- Job: one half of a bolted joint in the backbone of a 13 m field machine. It joins the long top chord to the short neck that carries a wheel bogie's pivot.
- Neighbours, centred on one axis: a square tube 100 x 100 x 3 mm on one side and 100 x 100 x 5 mm on the other. Each tube ends square on a part like this, and the two parts meet face to face.
- The chord is dipped in molten zinc after welding and has no opening except at its ends.
- Load: about 30 kN along the tubes, push or pull.
- Bolts must go in and be tightened from outside the tubes.
- Outdoors on farmland, all year.
- 40 a year.

Two tubes have to meet square, come apart with spanners and let zinc through. A flat plate welded to each tube end does all three. It is laser-cut from 10 mm S355, 150 mm square with 12 mm corners, and galvanised with the chord.

Four 13.5 mm holes for M12 bolts lie at ±58 mm both ways, just outside the tube's corners. There an 18 mm hexagon turns clear of the tube, and 10 mm of steel remains between hole and edge. A pull of 30 kN is 7.5 kN a bolt, or about 90 MPa in an M12 thread.

The 70 mm hole in the middle drains the chord. It is smaller than the 90 mm inside the thicker tube, so a rim of plate stays inside the weld all round. The plate is symmetrical, so it can't be fitted the wrong way.

The model, in build123d:

```python
"""Neck plate."""

import math
from build123d import *

def sin(degrees):
    return math.sin(math.radians(degrees))


def cos(degrees):
    return math.cos(math.radians(degrees))


def slope(rise, run):
    return math.degrees(math.atan2(rise, run))


NECK_PLATE = 150
NECK_PLATE_T = 10
NECK_BOLTS = [(x, y) for x in (-58, 58) for y in (-58, 58)]


def lobed(*lobes):
    """The outline that runs anticlockwise round circles (x, y, r): r = 0 is a corner, a negative r a hollow."""
    touches = []
    for (ax, ay, ar), (bx, by, br) in zip(lobes, lobes[1:] + lobes[:1]):
        out = slope(by - ay, bx - ax) - math.degrees(math.acos((ar - br) / math.hypot(bx - ax, by - ay)))
        touches.append(((ax + ar * cos(out), ay + ar * sin(out)), (bx + br * cos(out), by + br * sin(out))))
    with BuildSketch() as outline:
        with BuildLine():
            for (start, end), (onward, _), (_, _, r) in zip(touches, touches[1:] + touches[:1], lobes[1:] + lobes[:1]):
                flank = Line(start, end)
                if r:
                    TangentArc(end, onward, tangent=flank % 1)
        make_face()
    return outline.sketch


def oblong(w, h, r):
    return lobed(*[(x * (w / 2 - r), y * (h / 2 - r), r) for x, y in ((-1, -1), (1, -1), (1, 1), (-1, 1))])


outline = oblong(NECK_PLATE, NECK_PLATE, 12)
thickness = NECK_PLATE_T
holes = [(0, 0, 70)] + [(x, y, 13.5) for x, y in NECK_BOLTS]

with BuildPart() as piece:
    with BuildSketch():
        add(outline)
        for x, y, d in holes:
            with Locations((x, y)):
                Circle(d / 2, mode=Mode.SUBTRACT)
    extrude(amount=thickness, dir=(0, 0, 1))

result = piece.part
```
